This upper housing closes a model servo over gear wheels up to 12.6 mm across and z 25.6, and hangs the servo in its tray. x is from the case's middle toward the output, z from the servo's underside.

- Meets a 35.5 × 15 mm housing at z 16.2. That housing's locating lip rises inside this one to z 16.8, 1.05 mm in from the outline and 1.75 mm from the screw axes. Four 1.6 mm thread-forming screws rise at x ±15.9, y ±5.65 to z 22.8.
- Four grommets, 42.5 × 7.5 mm apart, 4.3 mm necks, 1.8 mm grooves starting at z 19.
- Bearing 6 × 10 × 2.5 at x 7, underside z 25.8, 77 N radial.
- Supports two pins: 1.5 mm at x −2.3, tip z 26.7; 1.0 mm at x −9.6, tip z 27.4. The gear on the thicker pin has a dish of 3.7 mm radius, floor at z 24.1.
- Stops the output at ±95° against 0.45 N·m. Its lug is 30° wide, 6.2 mm in radius, z 21.4 to 25.2, and points to +x at neutral.
- The horn turns above z 29.3.
- Carries a 7.2 × 12 mm label.

Tabs, bearing seat, pin sockets and stops can all come from one mould, so I make it in PA6-GF30, parted under the tabs.

The tabs are 1.8 mm thick. Their 4.3 mm slots open outward through 2.3 mm mouths, so grommets push in from the end and stay. A 0.4 mm blend joins tabs to end walls.

The bearing seat is 9.95 mm, a light press, under a roof with a 7.4 mm hole. The thick pin's socket hangs down to z 24.3, inside the gear's dish. That grips 2.4 mm of pin and shortens its free length. Both sockets end 0.2 mm above the pins, so the screws can't clamp them.

Two stop ribs, each 18° wide, start 110° from +x: 95° of travel plus half the lug. They are tied to roof and side walls.

The screw holes have a clearance lead, then a pilot of about 1.36 mm. The label lies in a recess 0.3 mm deep.

The part in FreeCAD (millimetres):

```python
"""Top case."""

import FreeCAD as App
import Part
from FreeCAD import Vector
from math import radians, tan

CASE_L, CASE_W, CASE_H = 35.5, 15, 28.6
CORNER_R = 1
WALL = 1
DRAFT = 0.6
SEAM_Z = 16.2  # seam of middle case and top case
SEAM_BREAK = 0.1  # the broken edge that shows at each seam
SCREW_X, SCREW_Y = 15.9, 5.65  # case screws
POST_R = 1.7  # corner posts round them
LEAD_IN, PIN_LEAD_IN = 0.3, 0.1  # chamfer at the bearing seat, and half the chamfer at the pin sockets
TAB_Z, TAB_T, TAB_SPAN, TAB_R, TAB_BLEND = 19, 1.8, 48.5, 0.7, 0.4
SLOT_PITCH_X, SLOT_PITCH_Y, SLOT_D, SLOT_MOUTH = 42.5, 7.5, 4.3, 2.3  # take the usual mini servo grommets
SHOULDER = [(-18, 24.2), (-9.3, 26.7), (-8.8, 27.4), (10.3, 27.4), (18, 24.3)]  # x, z along the side walls
CROWN = [(-16.2, 24.2), (-13.8, 28), (-11.1, 28), (-11, CASE_H), (13.2, CASE_H), (15.6, 24.2)]  # x, z
CROWN_W, CROWN_DRAFT = 13.2, 3
SHOULDER_R, CROWN_R = 0.3, 0.15
CROWN_ROOM = [(-15.2, 23), (-13.2, 27), (-10, 27), (-9.7, 27.3), (12.7, 27.3), (15, 23)]  # x, z inside
LABEL_X, LABEL_L, LABEL_W, LABEL_RECESS = -6.75, 7.5, 12.3, 0.3
BOSS_D, BOSS_H, BOSS_R, BOSS_HOLE = 12, 0.4, 0.3, 7.4
MESH_4 = (0.55, 12, 21, 9.3, 0.25, 8.06, 12.56)  # third gear to output gear
MESH_3 = (0.35, 8, 33, 7.3, 0.45, 3.73, 12.16)  # second gear to third
OUTPUT_X = 7
MIDDLE_X = OUTPUT_X - MESH_4[3]  # pin of the first and third gear
FRONT_X = MIDDLE_X - MESH_3[3]  # pin of the second gear
MIDDLE_PIN_D, MIDDLE_PIN_L, MIDDLE_PIN_Z = 1.5, 14, 12.7
FRONT_PIN_D, FRONT_PIN_L, FRONT_PIN_Z = 1, 11, 16.4
END_FLOAT = 0.2  # room over every gear and pin, so that the case screws can't clamp them
WHEEL_GAP = 0.5
CEILING = 25.8
OUTPUT_WHEEL_Z, OUTPUT_FACE = 17.1, 4.3
THIRD_WHEEL_Z = OUTPUT_WHEEL_Z + OUTPUT_FACE + WHEEL_GAP
FRONT_SOCKET_R = 1.4
MIDDLE_SOCKET_R = 1.8
THIRD_DISH_Z = 24.1
UPPER_BEARING, UPPER_BEARING_Z = (6, 10, 2.5), CEILING
UPPER_PRESS = 0.05
TRAVEL = 95  # to each stop
LUG_ANGLE = 15
STOP_ANGLE = 18
CASE_SCREW = (1.6, 0.5, 22, 2.8, 0.7)
PILOT = 0.85  # pilot holes in filled nylon, times the screw's diameter
SCREW_CLEAR, SCREW_SEAT_Z = 1.75, 0.8
RIB_T = 0.9
SCREW_PLACES = [(sx * SCREW_X, sy * SCREW_Y) for sx in (-1, 1) for sy in (-1, 1)]
UP = Vector(0, 0, 1)


def outline(length, width, z, r=0.0):
    """A rectangle round the z axis, with corners of radius r."""
    x, y = length / 2 - r, width / 2 - r
    corners = [Vector(x, y, z), Vector(-x, y, z), Vector(-x, -y, z), Vector(x, -y, z)]
    if not r:
        return Part.makePolygon(corners + corners[:1])
    arcs = [Part.makeCircle(r, c, UP, 90 * i, 90 * i + 90) for i, c in enumerate(corners)]
    edges = []
    for arc, following in zip(arcs, arcs[1:] + arcs[:1]):
        start = arc.valueAt(arc.LastParameter)
        end = following.valueAt(following.FirstParameter)
        edges += [arc, Part.makeLine(start, end)]
    return Part.Wire(edges)


def drafted(length, width, z, height, r=0.0, draft=DRAFT):
    """A block on the height z that narrows upward by the draft angle."""
    inset = height * tan(radians(draft))
    top = outline(length - 2 * inset, width - 2 * inset, z + height, r - inset if r else 0.0)
    return Part.makeLoft([outline(length, width, z, r), top], True, True)


def inside_walls(bottom, top, inset, post_r, draft=DRAFT):
    """What lies inside the case walls and round the four screw posts; it narrows upward."""
    room = drafted(CASE_L - 2 * inset, CASE_W - 2 * inset, bottom, top - bottom, draft=draft)
    post = drafted(4 + 2 * post_r, 4 + 2 * post_r, bottom, top - bottom, post_r, -draft)
    for sx in (-1, 1):
        for sy in (-1, 1):
            room = room.cut(post.translated(Vector(sx * (SCREW_X + 2), sy * (SCREW_Y + 2), 0)))
    return room


def side_profile(points, floor, drop=0.0):
    """The block between a line of (x, z) points and the height floor, right across the case."""
    corners = [(points[0][0], floor), (points[-1][0], floor)] + [(x, z - drop) for x, z in reversed(points)]
    corners = [Vector(x, -CASE_W, z) for x, z in corners]
    return Part.Face(Part.makePolygon(corners + corners[:1])).extrude(Vector(0, 2 * CASE_W, 0))


def turned(points, x=0.0, y=0.0):
    """The solid of a half section of (radius, z) points, about the upright through x, y."""
    corners = [Vector(r, 0, z) for r, z in points]
    body = Part.Face(Part.makePolygon(corners + corners[:1])).revolve(Vector(0, 0, 0), UP, 360)
    return body.translated(Vector(x, y, 0))


def blind_hole(d, mouth, end, x=0.0, y=0.0, lead=LEAD_IN):
    """A hole from the height mouth to the height end, with a lead-in."""
    way = 1 if end > mouth else -1
    return turned([(0, mouth), (d / 2 + lead, mouth), (d / 2, mouth + way * lead), (d / 2, end), (0, end)], x, y)


def sector(z, height, r0, r1, start, end, x=0.0):
    base = Vector(x, 0, z)
    area = Part.makeCylinder(r1, height, base, UP, end - start).cut(Part.makeCylinder(r0, height, base))
    return area.rotated(base, UP, start)


def crown(profile, width, edge_r=0.0):
    """The raised middle of the top case, or the room under it; width holds at the top."""
    floor = profile[0][1] - 0.5
    spread = (CASE_H - floor) * tan(radians(CROWN_DRAFT))
    block = drafted(CASE_L, width + 2 * spread, floor, CASE_H - floor + 1, draft=CROWN_DRAFT)
    block = block.common(side_profile(profile, floor))
    if edge_r:
        block = block.makeFillet(edge_r, [e for e in block.Edges if e.CenterOfMass.z > floor + 0.1])
    return block


def top_case_room():
    """The gear room, under shoulders and crown."""
    room = side_profile(SHOULDER, SEAM_Z, drop=1.2 * WALL)
    room = room.fuse(crown(CROWN_ROOM, CROWN_W - 2 * WALL)).removeSplitter()
    room = room.common(inside_walls(SEAM_Z, CASE_H, WALL, POST_R))
    # Two stop ribs for the output gear's lug, tied to roof and side walls
    for start in (TRAVEL + LUG_ANGLE, -TRAVEL - LUG_ANGLE - STOP_ANGLE):
        room = room.cut(sector(THIRD_WHEEL_Z, CASE_H - THIRD_WHEEL_Z, UPPER_BEARING[1] / 2 + LEAD_IN, CASE_W, start, start + STOP_ANGLE, OUTPUT_X))
    return room


def walls_and_tabs():
    """The upper walls with both tabs, and the blends that rise from the tabs into the end walls."""
    tab_top = TAB_Z + TAB_T
    body = drafted(CASE_L, CASE_W, TAB_Z, CASE_H - TAB_Z, CORNER_R)
    plate = Part.makeBox(4 * TAB_SPAN / 2, 2 * CASE_W, TAB_T, Vector(-TAB_SPAN, -CASE_W, TAB_Z))
    body = body.fuse(plate).removeSplitter()
    foot = [
        e for e in body.Edges
        if abs(e.CenterOfMass.z - tab_top) < 0.01
        and abs(e.CenterOfMass.x) < CASE_L / 2
        and abs(e.CenterOfMass.y) < CASE_W / 2
    ]
    body = body.makeFillet(TAB_BLEND, foot)
    return body.common(drafted(TAB_SPAN, CASE_W, TAB_Z, CASE_H - TAB_Z, TAB_R)).removeSplitter()


roof, middle_mouth = CROWN_ROOM[3][1], THIRD_DISH_Z + END_FLOAT

# Walls, mounting tabs and shoulders
case = walls_and_tabs().cut(side_profile(SHOULDER, CASE_H + 1))
rim = [
    e for e in case.Edges
    if e.BoundBox.ZMin > TAB_Z + TAB_T + 2 * TAB_BLEND
    and (e.Length < CASE_W - 1 or abs(e.CenterOfMass.y) > 1)
]
case = case.makeFillet(SHOULDER_R, rim)
skirt = Part.Face(outline(CASE_L, CASE_W, SEAM_Z, CORNER_R)).extrude(Vector(0, 0, TAB_Z - SEAM_Z))
skirt = skirt.makeChamfer(SEAM_BREAK, [e for e in skirt.Edges if e.CenterOfMass.z < SEAM_Z + 0.01])
case = case.fuse(skirt).removeSplitter()

# Open slots of the tabs
for sy in (-1, 1):
    y = sy * SLOT_PITCH_Y / 2
    slot = Part.makeCylinder(SLOT_D / 2, TAB_T, Vector(SLOT_PITCH_X / 2, y, TAB_Z))
    slot = slot.fuse(Part.makeBox(TAB_SPAN - SLOT_PITCH_X, SLOT_MOUTH, TAB_T, Vector(SLOT_PITCH_X / 2, y - SLOT_MOUTH / 2, TAB_Z)))
    case = case.cut(slot).cut(slot.rotated(Vector(0, 0, 0), UP, 180))
mouths = [
    e for e in case.Edges
    if e.BoundBox.ZLength > TAB_T / 2
    and abs(e.CenterOfMass.x) > TAB_SPAN / 2 - 0.1
    and abs(e.CenterOfMass.y) < SLOT_PITCH_Y / 2 + SLOT_MOUTH
]
case = case.makeFillet(SHOULDER_R, mouths)

# Crown, label recess and output boss
case = case.fuse(crown(CROWN, CROWN_W, CROWN_R)).removeSplitter()
case = case.cut(Part.makeBox(LABEL_L, LABEL_W, LABEL_RECESS, Vector(LABEL_X - LABEL_L / 2, -LABEL_W / 2, CASE_H - LABEL_RECESS)))
boss = Part.makeCylinder(BOSS_D / 2, BOSS_H, Vector(OUTPUT_X, 0, CASE_H))
boss = boss.makeFillet(BOSS_R, [e for e in boss.Edges if e.CenterOfMass.z > CASE_H + BOSS_H - 0.01])
case = case.fuse(boss).removeSplitter()

# Gear room
case = case.cut(top_case_room())

# Seat of the upper bearing, pin bosses and the rib that ties them
seat_h = roof + 0.2 - UPPER_BEARING_Z
seat = Part.makeCylinder(UPPER_BEARING[1] / 2 + 1.1 * WALL, seat_h, Vector(OUTPUT_X, 0, UPPER_BEARING_Z))
front_boss = Part.makeCylinder(FRONT_SOCKET_R + 0.2, seat_h, Vector(FRONT_X, 0, UPPER_BEARING_Z))
rib = Part.makeBox(OUTPUT_X - FRONT_X, RIB_T, seat_h, Vector(FRONT_X, -RIB_T / 2, UPPER_BEARING_Z))
case = case.fuse(seat.multiFuse([front_boss, rib]).removeSplitter()).removeSplitter()
middle_boss = Part.makeCone(MIDDLE_SOCKET_R, MIDDLE_SOCKET_R + 0.1, roof + 0.2 - middle_mouth, Vector(MIDDLE_X, 0, middle_mouth))
case = case.fuse(middle_boss).removeSplitter()
case = case.cut(blind_hole(UPPER_BEARING[1] - UPPER_PRESS, UPPER_BEARING_Z, UPPER_BEARING_Z + UPPER_BEARING[2], OUTPUT_X))
case = case.cut(Part.makeCylinder(BOSS_HOLE / 2, CASE_H, Vector(OUTPUT_X, 0, UPPER_BEARING_Z)))
for x, d, mouth, top in ((MIDDLE_X, MIDDLE_PIN_D, middle_mouth, MIDDLE_PIN_Z + MIDDLE_PIN_L), (FRONT_X, FRONT_PIN_D, CEILING, FRONT_PIN_Z + FRONT_PIN_L)):
    case = case.cut(blind_hole(d, mouth, top + END_FLOAT, x, lead=2 * PIN_LEAD_IN))

# Screw holes: a clearance lead, then the pilot
pilot_r, tip = PILOT * CASE_SCREW[0] / 2, SCREW_SEAT_Z + CASE_SCREW[2]
for x, y in SCREW_PLACES:
    case = case.cut(turned([(0, SEAM_Z), (SCREW_CLEAR / 2 + 0.02, SEAM_Z), (SCREW_CLEAR / 2, SEAM_Z + 1.8), (pilot_r + 0.02, SEAM_Z + 2.2), (pilot_r - 0.03, tip + 0.5), (0, tip + 0.5)], x, y))

result = case
Part.show(result)
```
